A high-voltage connector has a floating metal test point that must be earthed and dry whenever nobody is measuring. Design its cover. The datum is the end face of the earthed rubber collar round the test point; outward is positive.

The collar is 28 mm across, its outer edge is sharp, and it can be gripped back to -10 mm. In front of it stands a 15.6 mm boss, 3 mm long, then the metal face: a disc 18 mm across, from 3 to 5 mm, its edges rounded to 0.8 mm.

The cover has to:
- connect the disc to the collar electrically;
- seal against flooding;
- come off with 36 to 218 N, pulled by a stick with a 10 mm round hook, and go back on many times;
- reach no further than 50 mm out.

Yearly need: 20,000.

One piece of conductive EPDM can earth, seal and snap. Its lip is 26 mm in bore on the 28 mm collar, a squeeze of 1 mm on a 7.75 mm wall, or 13%, over 6.5 mm of length. That seals and makes the earth contact. The floor stands 0.4 mm short of the disc's face, so it presses on the metal.

A ridge of 15.6 mm bore snaps in behind the 18 mm disc, 1.2 mm deep. A sloped lead-in guides it on. The pull-off force is estimated at 70 to 140 N and has to be tested.

The hook takes a ring 33 mm across and 8 mm thick with a 19 mm hole, open for 17 mm beyond the cap's back. It reaches 35 mm out. At 218 N its two sides carry about 2 MPa.

The cap is injection moulded. To leave the core, the ridge must pass a 17.6 mm pocket, a stretch of 13%, which the rubber bears.

CAD program (FreeCAD, mm):

```python
"""Test cap. x = 0 is the end of its lip, 8 mm behind the collar's end face, and x points outward. COLLAR_X and CAP_X count from the cable's axis."""

import math
import FreeCAD as App
import Part
from FreeCAD import Vector

GRIP = 0.4  # conductive rubber is drawn this far into what it must touch
COLLAR_D = 28
COLLAR_X = 38
BOSS_D, BOSS_L = 15.6, 3  # floor and width of the cap's groove
FACE_D = 18
DISC_T = 2
DISC_R = 0.8
CAP_X, CAP_L, CAP_D, CAP_BACK_D, CAP_WALL_L = 30, 19, 41.5, 33, 15
RING_X, RING_D, RING_HOLE, RING_T = 26.5, 33, 19, 8
CAP_SQUEEZE = 1  # of the lip on the collar, 13% of its wall


def outline(*corners):
    """A flat outline; a third number rounds that corner."""
    points = [Vector(c[0], 0, c[1]) for c in corners]
    arcs, ends = [], []
    for i, corner in enumerate(corners):
        point = points[i]
        if len(corner) == 3:
            radius = corner[2]
            back = (points[i - 1] - point).normalize()
            ahead = (points[(i + 1) % len(points)] - point).normalize()
            half = back.getAngle(ahead) / 2
            start = point + back * (radius / math.tan(half))
            end = point + ahead * (radius / math.tan(half))
            middle = point + (back + ahead).normalize() * (radius / math.sin(half) - radius)
            arcs.append(Part.Arc(start, middle, end).toShape())
            ends.append((start, end))
        else:
            arcs.append(None)
            ends.append((point, point))
    edges = []
    for i, arc in enumerate(arcs):
        if arc:
            edges.append(arc)
        edges.append(Part.LineSegment(ends[i][1], ends[(i + 1) % len(ends)][0]).toShape())
    return Part.Face(Part.Wire(edges))


def revolved(axis, *corners):
    """An outline in x and z, turned about the axis."""
    return outline(*corners).revolve(Vector(0, 0, 0), axis, 360)


def cap_room():
    """The cap's lip grips the earthed collar, its ridge snaps in behind the electrode's face, and its floor presses on that face."""
    lip, step, ridge = COLLAR_D / 2 - CAP_SQUEEZE, COLLAR_X - CAP_X + 0.3, COLLAR_X + BOSS_L - CAP_X
    floor, pocket = ridge + DISC_T - GRIP, (FACE_D - GRIP) / 2
    return revolved(Vector(1, 0, 0), (0, 0), (floor, 0), (floor, pocket, DISC_R), (ridge, pocket), (ridge, BOSS_D / 2),
                    (ridge - 1, BOSS_D / 2), (step, FACE_D / 2 + 0.3), (step, lip), (1.5, lip), (0, COLLAR_D / 2 + 0.5))


y, r = -RING_T / 2, RING_D / 2
ring = Part.Wire([
    Part.LineSegment(Vector(1, y, -r), Vector(RING_X, y, -r)).toShape(),
    Part.Arc(Vector(RING_X, y, -r), Vector(RING_X + r, y, 0), Vector(RING_X, y, r)).toShape(),
    Part.LineSegment(Vector(RING_X, y, r), Vector(1, y, r)).toShape(),
    Part.LineSegment(Vector(1, y, r), Vector(1, y, -r)).toShape(),
])
part = Part.Face(ring).extrude(Vector(0, RING_T, 0))
part = part.cut(Part.makeCylinder(RING_HOLE / 2, RING_T, Vector(RING_X, y, 0), Vector(0, 1, 0)))
part = part.makeFillet(2, [e for e in part.Edges if e.BoundBox.YLength < 0.01 and e.CenterOfMass.x > 2])
part = part.fuse(revolved(Vector(1, 0, 0), (0, 0), (CAP_L, 0), (CAP_L, CAP_BACK_D / 2, 1),
                          (CAP_WALL_L, CAP_D / 2 - 0.5, 4), (0, CAP_D / 2, 0.5))).removeSplitter()
part = part.cut(cap_room()).removeSplitter()

result = part
Part.show(result)
```
